The camera head of a small robot pans on a servo that hangs upside down, with its horn held still. This base fixes that horn to the robot's deck.

- Datum: the pan axis on the deck's top face.
- Deck: flat, with four M2.5 threads at (±12.5, ±12.5) mm and a 5.5 mm bore on the axis.
- Horn: a disc 17 mm across and 1.8 mm thick, with its outer face 4.5 mm above the deck. Four 1.7 × 6 mm tapping screws come from above, 6 mm from the axis at every quarter turn.
- The servo's own screw, with a 4 mm head, goes in from below along the axis.
- The turning head starts 8.5 mm above the deck.
- Torque: 0.17 N·m at stall; the head weighs about 70 g.
- 1,000 a year.

The horn needs thread depth right under a small disc, and ABS gives that in one moulding: a 2 mm plate, 32 × 34 mm, with a 22 mm cup on it. The cup guards the horn and ends 8 mm up, 0.5 mm below the turning head.

Inside, the horn lies on a cross of ribs 3.8 mm wide, 4.5 mm above the deck. A solid seat that thick would sink as it cooled. The four screws bite into the ribs: 6 mm less the 1.8 mm horn leaves 4.2 mm of thread, and their 1.3 mm pilot holes run right through. At stall they share 0.17/(4 × 0.006) = 7 N each.

A 5.5 mm bore takes the servo's screw and its 4 mm head from below. The outer walls have 1° of draft, and a 0.8 mm fillet at the cup's foot eases the corner. The mould parts at the flat underside.

CAD program (CadQuery, mm):

```python
"""Head base. A plate with a cup, in which the pan horn is screwed down."""

from math import radians, tan
import cadquery as cq

M25_CLEAR = 2.9
PAN_HORN_HOLES = [(-6, 0), (6, 0), (0, -6), (0, 6)]
DRAFT = 1
SLIGHT_DRAFT = 0.6
WALL = 2
BLEND = 0.8
PILOT_17 = 1.3
BASE_W, BASE_L, BASE_T, BASE_R, BASE_CUP_D, BASE_CUP_H = 32, 34, 2, 3, 22, 8
HORN_SEAT, HORN_SEAT_W, BASE_BORE = 4.5, 3.8, 5.5
BASE_SCREWS = [(x, y) for x in (-12.5, 12.5) for y in (-12.5, 12.5)]


def cored_hole(x, y, d, depth):
    """A moulded hole from the horn's seat along -z: it narrows with the draft to d at its far end."""
    return cq.Workplane(
        obj=cq.Solid.makeCone(
            d / 2,
            d / 2 + depth * tan(radians(SLIGHT_DRAFT)),
            depth,
            pnt=cq.Vector(x, y, HORN_SEAT - depth),
        )
    )


plate = cq.Sketch().rect(BASE_W, BASE_L).vertices().fillet(BASE_R).reset()
base = cq.Workplane("XY").placeSketch(plate).extrude(BASE_T, taper=DRAFT)

cup = (
    cq.Workplane("XY", origin=(0, 0, BASE_T))
    .circle(BASE_CUP_D / 2)
    .extrude(BASE_CUP_H - BASE_T, taper=DRAFT)
)
base = base.union(cup).edges(cq.selectors.RadiusNthSelector(-1)).fillet(BLEND)

pocket = (
    cq.Workplane("XY", origin=(0, 0, BASE_CUP_H))
    .circle(BASE_CUP_D / 2 - WALL)
    .extrude(BASE_T - BASE_CUP_H, taper=DRAFT)
)
base = base.cut(pocket)

# the horn's seat
seat_plane = cq.Workplane("XY", origin=(0, 0, BASE_T))
seat_l = BASE_CUP_D - 1.5 * WALL
seat_h = HORN_SEAT - BASE_T
seat = (
    seat_plane.circle(BASE_BORE / 2 + WALL).extrude(seat_h)
    .union(seat_plane.rect(seat_l, HORN_SEAT_W).extrude(seat_h))
    .union(seat_plane.rect(HORN_SEAT_W, seat_l).extrude(seat_h))
)
base = base.union(seat)

base = base.cut(cored_hole(0, 0, BASE_BORE, HORN_SEAT))
for x, y in PAN_HORN_HOLES:
    base = base.cut(cored_hole(x, y, PILOT_17, HORN_SEAT))

screws = (
    cq.Workplane("XY")
    .pushPoints(BASE_SCREWS)
    .circle(M25_CLEAR / 2)
    .extrude(BASE_CUP_H)
)
result = base.cut(screws)
```
